This is the foot of a joint block that ties two legs of a motion platform to a flat seat. Datum is the plate's centre, x across the block and y along it.

Underneath, the seat is 270 mm square. It has M10 threads at x ±55 and ±78, y ±119, and 8 mm dowels at (−60, −98) and (60, 98) that stand 8 mm proud. On top stand two steel cheeks, 25 mm thick and 260 mm long, centred on x ±100.5. Each has M10 threads in its foot at y ±90 and 8 mm dowels at y ±40, also 8 mm proud.

The legs can pull the cheeks off the plate with 21.6 kN in all. The block must come off its seat as one unit and go back to the same place. Keep the thickness under 12 mm. Make 120 a year.

Two joints meet in this plate: cheeks from above, seat from below. It is S355, 236 × 260 × 10 mm, laser-cut, drilled, and faced on both sides so that cheeks and seat are parallel. The dowels' holes are reamed and their slots milled, since neither laser nor drill holds 8.05 mm closely enough.

The cheeks' four M10 screws come from below and must not touch the seat, so they are countersunk. A 22.8 mm sink on an 11 mm hole is 5.9 mm deep and leaves 4.1 mm of straight bore. Each screw carries 21.6 / 4 = 5.4 kN.

The eight holes for the seat's bolts are plain 11 mm, with the heads on top, so the closed block can be unbolted.

Each dowel pair gets one 8.05 mm hole and one slot, 2 mm longer, along the line between them. The pair then locates without fighting over its spacing.

The model, in CadQuery:

```python
"""Block plate. The origin is the middle of its underside, which lies on the seat; z points to the cheeks."""

import math

import cadquery as cq

PAIR = 90
CLEAR = {3: 3.2, 4: 4.5, 6: 6.6, 8: 9, 10: 11, 16: 18}
SINK_D = {4: 9.2, 10: 22.8}
DOWEL_D = 8
DOWEL_SLOT = 2
DOWEL_SLIP = DOWEL_D + 0.05
BLOCK_X = 236
BLOCK_Y = 260
BLOCK_T = 10
BLOCK_BOLTS = [(x, y) for x in (-78, -55, 55, 78) for y in (-119, 119)]  # of the seat; a straight driver reaches them past the legs' joints
BLOCK_DOWELS = [(-60, -98), (60, 98)]
CHEEK_T = 25
CHEEK_IN = 88
CHEEK_MID = CHEEK_IN + CHEEK_T / 2
CHEEK_DOWEL_Y = 40
CHEEK_SCREWS = [(x * CHEEK_MID, y * PAIR) for x in (-1, 1) for y in (-1, 1)]
CHEEK_DOWELS = [(x * CHEEK_MID, y * CHEEK_DOWEL_Y) for x in (-1, 1) for y in (-1, 1)]
PLATE_DOWELS = BLOCK_DOWELS + CHEEK_DOWELS
PLATE_HOLES = PLATE_DOWELS[::2]
PLATE_SLOTS = [(b, math.degrees(math.atan2(b[1] - a[1], b[0] - a[0]))) for a, b in zip(PLATE_DOWELS[::2], PLATE_DOWELS[1::2])]

plate = (
    cq.Workplane("XY")
    .box(BLOCK_X, BLOCK_Y, BLOCK_T, centered=(True, True, False))
    .faces(">Z").workplane(origin=(0, 0, 0))
    .pushPoints(BLOCK_BOLTS).hole(CLEAR[10])
    .pushPoints(PLATE_HOLES).hole(DOWEL_SLIP)
    .faces("<Z").workplane(origin=(0, 0, 0))
    .pushPoints(CHEEK_SCREWS).cskHole(CLEAR[10], SINK_D[10], 90)
)
for (x, y), angle in PLATE_SLOTS:
    slot = cq.Workplane("XY").center(x, y).slot2D(DOWEL_SLOT + DOWEL_SLIP, DOWEL_SLIP, angle).extrude(BLOCK_T)
    plate = plate.cut(slot)

result = plate
```
